This small shaft carries the tail's motion through the seal of a swimming toy. All positions are from the pivot axis.

In front, an ABS holder has a blind bore of 1.49 mm, from 2.6 to 6.1 ahead; the joint must not turn or slip. Behind, a plastic insert has a bore of 1.55, from 2.4 to 6.9 aft, filled with epoxy. A rubber hub, 0.7 long with a 1.2 bore, sits centred on the pivot. It is pushed on from the rear and needs something to stop against. Just ahead of it, a bearing has a thrust face at 0.95 ahead, in a dish 3 mm across, and the shaft may move forward only 0.2 before it lands there. The bearing is threaded on from the front. The shaft swings 15° each way in its slot, which is 1.9 high and, at the thrust face, 2.5 wide.

Worst load: 5 N sideways at 9.7 aft, with the holder against its stop. The rear half is always wet, in soapy water. Half a million a year.

The push bends the shaft by at most 5 × 9.7 = 48.5 N·mm. At 1.5 mm diameter that is 146 MPa, too much for any plain plastic pin but easy for hard-drawn 304 wire, which yields at 750 and doesn't rust.

The hub and the thrust face both need a shoulder. Cold heading upsets one from the wire in a single blow: a collar 2.3 across and 0.4 long, from 0.75 to 0.35 ahead of the pivot. Its rear locates the hub, and its front leaves 0.2 to the thrust face. Within its 0.08 bevel that front is 2.14 across, so it overlaps the slot by 0.12 above and below.

The shaft is 13 mm long, with a short point at each end to find its bore. The front end gets a rolled knurl, 0.1 proud, that bites into the holder. Behind the collar nothing stands proud, so the rubber hub slides on unhurt; there the epoxy keys in a groove 0.08 deep.

CAD program (build123d, mm):

```python
"""Tail shaft. Hard-drawn wire. Behind the collar, where the seal goes on, nothing stands proud of it.
Z runs aft from the shaft's front end, 6.1 ahead of the pivot axis; pivot_x and the other x values count from the toy's nose."""

from build123d import *

pivot_x = 52.3
shaft_d = 1.5
shaft_x0 = 46.2
shaft_l = 13
shaft_point = 0.2
point_l = 0.45
collar_d, collar_l, key_x, key_r, key_depth = 2.3, 0.4, 57.6, 0.8, 0.08
hub_l = 0.7
collar_x = pivot_x - hub_l / 2 - collar_l


def shaft_outline():
    """The headed shaft as (radius, z), from its front end: a point at each end, and the collar that the seal's hub stops on."""
    radius, collar, z0, edge = shaft_d / 2, collar_d / 2, collar_x - shaft_x0, 0.08
    return [(0, 0), (radius - shaft_point, 0), (radius, point_l), (radius, z0), (collar - edge, z0), (collar, z0 + edge), (collar, z0 + collar_l - edge),
            (collar - edge, z0 + collar_l), (radius, z0 + collar_l), (radius, shaft_l - point_l), (radius - shaft_point, shaft_l), (0, shaft_l)]


# the knurl at the front end stands 0.1 proud a side and cuts into the holder; it is drawn plain
with BuildPart() as shaft:
    with BuildSketch(Plane.XZ):
        Polygon(*shaft_outline(), align=None)
        with Locations((shaft_d / 2 - key_depth + key_r, key_x - shaft_x0)):
            Circle(key_r, mode=Mode.SUBTRACT)
    revolve(axis=Axis.Z)

result = shaft.part
```
